Rear lid of the camera housing on a sewer crawler. It shuts in the motor that turns the camera, takes the camera cable's connector and carries a small circuit board. Measure from the camera's axis on the housing's rear face.

- Opening: 53 mm wide, a half circle of 26.5 mm radius below, straight sides above, top at 70 mm with 8.5 mm corners.
- The housing's rim is at least 10.5 mm wide all round. It holds a 1.5 mm O-ring on a line 3 mm outside the opening, and can be drilled and tapped outside that.
- Connector: M12 x 1.5, thread 8 mm long, sealed on the outer face, 15 mm to the right, as seen from behind, and 53 mm up.
- Board: 44 x 34 mm, with 3.2 mm holes 17 mm each side of the axis and 15 mm up. It needs 4 mm of air behind it.
- The chassis stands 15 mm behind the rim, up to 31 mm above the axis.
- Gas at 0.5 bar inside, sewage outside. Yearly need: 200.

The gas pushes on about 5,600 mm² inside the O-ring, or 280 N at 0.5 bar. A 4 mm plate of 6061 spanning 59 mm sees 0.75 x 0.05 x 59² / 4² = 8 MPa, so thickness is no worry and the plate stays flat on its seal. Eight M3 screws, 28 to 47 mm apart, carry 35 N each.

Only the connector needs more than 4 mm. A 19 mm boss inside makes up its 8 mm of thread, and the outer face stays flat for its sealing ring. Two 9 mm bosses carry the board, 5 mm above the sealing face. At the connector boss's 4 mm they would give it only 3 mm of air, not the 4 mm it needs, because the centring step fills the whole opening and takes up 1 mm. Their M3 threads are blind, so they open no path for the gas.

Milling from plate does all this in two set-ups. On the inner side I leave a step, 1 mm high and 0.1 mm smaller all round than the opening. It centres the lid before the screws go in.

The part in CadQuery (millimetres):

```python
"""Collar hatch."""

import cadquery as cq

SCREWS = {1.6: (0.35, 1.8, 3, 1.5), 2: (0.4, 2.4, 3.8, 1.5), 2.5: (0.45, 2.9, 4.5, 2), 3: (0.5, 3.4, 5.5, 2.5),
          4: (0.7, 4.5, 7, 3), 5: (0.8, 5.5, 8.5, 4), 6: (1, 6.6, 10, 5), 8: (1.25, 9, 13, 6), 10: (1.5, 11, 16, 8)}
CORNER = 8.5
HOUSING_R = 37
ROOM_R = 26.5
ROOM_TOP = 70
HATCH_T = 4
COLLAR_FITTING, FITTING_THREAD = (-15, 53), 8
COLLAR_BOARD_SCREWS = [(17, 15), (-17, 15)]
HATCH_SCREWS = [(s * x, z) for x, z in ((23.7, -23.7), (33.5, 14), (33.5, 44), (14, 77)) for s in (1, -1)]


def bore(body, z, points, d, depth):
    return body.copyWorkplane(cq.Workplane("XY", origin=(0, 0, z))).pushPoints(points).hole(d, depth)


def tapped(body, z, points, m, depth):
    """Blind threads, with the tap drill two pitches deeper."""
    pitch = SCREWS[m][0]
    body = bore(body, z, points, m, depth)
    return bore(body, z, points, m - pitch, depth + 2 * pitch)


def collar_room(grow=0):
    r, top, corner = ROOM_R + grow, ROOM_TOP + grow, CORNER + grow
    return (
        cq.Workplane("XY")
        .moveTo(-r, 0)
        .threePointArc((0, -r), (r, 0))
        .lineTo(r, top - corner)
        .tangentArcPoint((-corner, corner))
        .lineTo(-r + corner, top)
        .tangentArcPoint((-corner, -corner))
        .close()
    )


HATCH_BOSS = FITTING_THREAD - HATCH_T
BOARD_BOSS = 1 + 4  # the centring step, and the air that the board needs behind it


def make_collar_hatch():
    hatch = (
        collar_room(HOUSING_R - ROOM_R).extrude(-HATCH_T)
        .union(collar_room(-0.1).extrude(1))
    )
    hatch = bore(hatch, 0, HATCH_SCREWS, SCREWS[3][1], HATCH_T)
    hatch = (
        hatch
        .union(cq.Workplane("XY").pushPoints([COLLAR_FITTING]).circle(9.5).extrude(HATCH_BOSS))
        .union(cq.Workplane("XY").pushPoints(COLLAR_BOARD_SCREWS).circle(4.5).extrude(BOARD_BOSS))
    )
    hatch = tapped(hatch, BOARD_BOSS, COLLAR_BOARD_SCREWS, 3, 5.2)
    return bore(hatch, HATCH_BOSS, [COLLAR_FITTING], 12, FITTING_THREAD)  # M12 x 1.5


result = make_collar_hatch()
```
